- This part joins the two halves of a robot arm's forearm: the elbow servo's bracket and the fork that carries the wrist.
- Datum: the elbow axis, with the forearm pointing up.
- The servo bracket's flat floor stands upright, 14.5 mm behind the axis. It has four M3 holes on a 14 mm circle round an 8 mm hole, centred 21 mm above the axis. The bracket ends 39.5 mm above the axis.
- The fork's web is level, 25 mm wide, and has the same hole pattern, centred straight above the axis. Its height is free, but every millimetre adds load to the elbow.
- Pan heads of M3 screws are 2 mm high and need room between bracket and web.
- Worst load: the elbow servo stalls at 1.08 N m and bends the joint.
- 5,000 a year.

Two flat faces at right angles, each with one bolt pattern, ask for a plain folded angle. I stamp it from 2 mm 5052-H32, 25 mm wide like the fork, with ends rounded about the patterns.

The long leg lies on the outside of the bracket's floor, so its outer face is 16.5 mm behind the elbow axis. The short leg's pattern therefore sits 16.5 mm from the corner, which brings the fork over the axis.

The long leg's pattern sits 25 mm from the corner. That puts the web 46 mm above the axis and leaves 4.5 mm between the short leg and the bracket's end: 2 mm for the screw heads and 2.5 mm of air.

The weakest section lies at the first screw hole beside the bend, 21.8 mm wide. At stall it sees 1,080 / 14.5 = 74 MPa, about half of what the sheet yields at. All holes lie far enough from the bend to be pierced flat.

The part in build123d (millimetres):

```python
"""L bracket, drawn upside down. Short leg on z = 0 along y, long leg up from y = 0.

In the arm z points down from 46 above the elbow axis, and y points forward from 16.5 behind it.
"""

from build123d import *

SHEET = 2
BEND_R = 2  # inside; the least that 5052-H32 bears
CENTRE_D, BOLT_D, BOLT_R = 8, 3.2, 7
FORK_W = 25
ANGLE_LONG = 25
AXIS_H = 14.5
CROSS = [(BOLT_R, 0), (0, BOLT_R), (-BOLT_R, 0), (0, -BOLT_R)]


def pattern(*centres):
    """Holes (x, y, diameter) of the common pattern at each centre."""
    return [hole for x, y in centres for hole in [(x, y, CENTRE_D)] + [(x + u, y + v, BOLT_D) for u, v in CROSS]]


def hole_sketch(holes):
    with BuildSketch() as sketch:
        for x, y, d in holes:
            with Locations((x, y)):
                Circle(d / 2)
    return sketch.sketch


def bent_section(*corners):
    """Section of a folded sheet, from the corners of its middle line."""
    with BuildSketch() as sketch:
        with BuildLine():
            FilletPolyline(*corners, radius=BEND_R + SHEET / 2)
        trace(line_width=SHEET)
    return sketch.sketch.clean()


ANGLE_SHORT = AXIS_H + SHEET

with BuildPart() as angle:
    with BuildSketch(Plane.YZ):
        add(bent_section((ANGLE_SHORT, SHEET / 2), (SHEET / 2, SHEET / 2), (SHEET / 2, ANGLE_LONG)))
    extrude(amount=FORK_W / 2, both=True)
    with BuildSketch(Plane.XY):
        with Locations((0, ANGLE_SHORT)):
            Circle(FORK_W / 2)
    extrude(amount=SHEET)
    with BuildSketch(Plane.XZ):
        with Locations((0, ANGLE_LONG)):
            Circle(FORK_W / 2)
    extrude(amount=-SHEET)
    extrude(hole_sketch(pattern((0, ANGLE_SHORT))), SHEET, mode=Mode.SUBTRACT)
    extrude(Plane.XZ * hole_sketch(pattern((0, ANGLE_LONG))), -SHEET, mode=Mode.SUBTRACT)

result = angle.part
```
